A serving robot's mast, an aluminium square tube of 40 × 40 × 4 mm, needs a base by which it can be bolted to the deck and taken off again. The deck is 6 mm aluminium. The mast carries the arms, a loaded tray and the body's shells.

Standing still, a full tray loads the joint with 30 N·m, forwards. Each time the robot rolls over a door sill, the body sways and the moment may reach 106 N·m. Count on some 300,000 of these in its life, so think of fatigue first.

Behind the mast's axis a battery opening starts at 51.5 mm; the other sides are free. One per robot, 200 a year.

Fatigue at the weld decides this part. If the plate flexes, the tube's corners carry the load and the rest of the seam idles. So the plate is thick: 12 mm, which is eight times as stiff as 6 mm.

It is 100 mm square, about the most that fits ahead of the battery opening on a centred plate. Four 6.6 mm holes for M6 screws stand on a 76 mm square, which leaves room for a 4 mm fillet weld and a key beside the tube. Each screw on the pulling side takes 106 N·m/(2 × 0.076 m) = 700 N. From the screws to the weld's toe is 14 mm, so the plate bends with about 8 MPa averaged over its width. The local peak at the weld is to be tested.

Aluminium 6061 welds to the tube. A 20 mm hole in the middle vents it. The outline is laser-cut.

The part in FreeCAD (millimetres):

```python
"""Column foot. The column stands on it, with a fillet weld of 4 all round. It is thick, so that it stays flat and the whole seam carries when the robot sways."""

import FreeCAD as App
import Part
from FreeCAD import Vector

CLEAR = {3: 3.4, 4: 4.5, 5: 5.5, 6: 6.6, 8: 9}  # clearance holes, ISO 273
GROMMET_HOLE = 20
FOOT_W = 100
FOOT_T = 12
FOOT_SCREWS = 76
CORNERS = [(1, -1), (-1, -1), (1, 1), (-1, 1)]  # front left, front right, rear left, rear right
FOOT_HOLES = [(i * FOOT_SCREWS / 2, j * FOOT_SCREWS / 2) for i, j in CORNERS]


def holes(shape, points, diameter):
    """Holes through the full thickness of the foot."""
    drills = [Part.makeCylinder(diameter / 2, FOOT_T + 2, Vector(x, y, -1)) for x, y in points]
    return shape.cut(drills)


foot = Part.makeBox(FOOT_W, FOOT_W, FOOT_T, Vector(-FOOT_W / 2, -FOOT_W / 2, 0))
upright = [
    e for e in foot.Edges
    if abs(e.BoundBox.ZLength - FOOT_T) < 0.01 and abs(e.CenterOfMass.z - FOOT_T / 2) < 0.01
]
foot = foot.makeFillet(10, upright)
foot = holes(foot, FOOT_HOLES, CLEAR[6])
foot = holes(foot, [(0, 0)], GROMMET_HOLE)  # vent

result = foot
Part.show(result)
```
